A servo motor's encoder reads a small magnet on the end of the steel shaft. This part holds the magnet there, on the axis.

Take the shaft's end face as z = 0, rearward positive. The face is 13 mm across. Its hole is 6 mm in diameter for 4 mm, then M5 down to 12 mm. The magnet is a disc, 6 x 2.5 mm, magnetised across its diameter, and its face must lie at z = 5.3, as the sensor board stands at 7.5. The part is fitted from the rear and may be taken off again for service. The board's carrier, which has a 17 mm hole, passes over it.

The shaft runs both ways at up to 6000 rpm and gets hotter than 110 °C. Yearly need: 40,000.

The magnet must be centred, and kept off the steel, which would draw its field away from the sensor. Free-cutting brass does both: it is non-magnetic, and 2.8 mm of it lies between magnet and shaft.

A thread alone centres poorly. A 5.97 mm pilot, 3 mm long, therefore fits the 6 mm hole, and the M5 stud behind it only pulls the shoulder against the shaft's end. A 3.9 mm neck between them gives the threading tool room to run out.

I start from hexagon bar, 10 mm across flats. It needs no milling for the spanner, and its 11.5 mm corners pass the 17 mm hole. Stud and pilot are turned first, then the magnet's pocket, 6.05 mm wide and 2.5 mm deep, so that the magnet ends flush. Epoxy rated for 150 °C bonds the magnet in: with 0.05 mm of play it would otherwise turn in its pocket, and the drive would read a false angle. Locking compound on thread and pilot holds the hub in both directions.

The model, in CadQuery:

```python
"""Magnet hub. Its face bears on the shaft's end at z = 0; pilot and stud point to -z."""

import math

import cadquery as cq

HUB_AF, HUB_H, HUB_PILOT_D, HUB_PILOT_L, HUB_THREAD, HUB_STUD_L = 10, 5.3, 6, 3, 5, 10
HUB_NECK_D, HUB_NECK_L, HUB_PILOT_PLAY, MAGNET_PLAY = 3.9, 1.6, 0.03, 0.05
SENSOR_MAGNET_D, SENSOR_MAGNET_T = 6, 2.5


def section(*points):
    """Half of a round piece, as radius and z."""
    return cq.Workplane("XZ").polyline(points).close()


pilot, stud, neck = (HUB_PILOT_D - HUB_PILOT_PLAY) / 2, HUB_THREAD / 2, HUB_NECK_D / 2
shank = section(
    (0, 0), (pilot, 0), (pilot, 0.3 - HUB_PILOT_L), (pilot - 0.3, -HUB_PILOT_L),
    (neck, -HUB_PILOT_L), (neck, -HUB_PILOT_L - HUB_NECK_L), (stud, -HUB_PILOT_L - HUB_NECK_L),
    (stud, 0.6 - HUB_STUD_L), (stud - 0.6, -HUB_STUD_L), (0, -HUB_STUD_L),
).revolve(360, (0, 0, 0), (0, 1, 0))

hub = (
    cq.Workplane("XY")
    .polygon(6, HUB_AF / math.cos(math.pi / 6))
    .extrude(HUB_H)
    .union(shank)
    .faces(">Z")
    .workplane(origin=(0, 0, HUB_H))
    .hole(SENSOR_MAGNET_D + MAGNET_PLAY, SENSOR_MAGNET_T)
)

result = hub
```
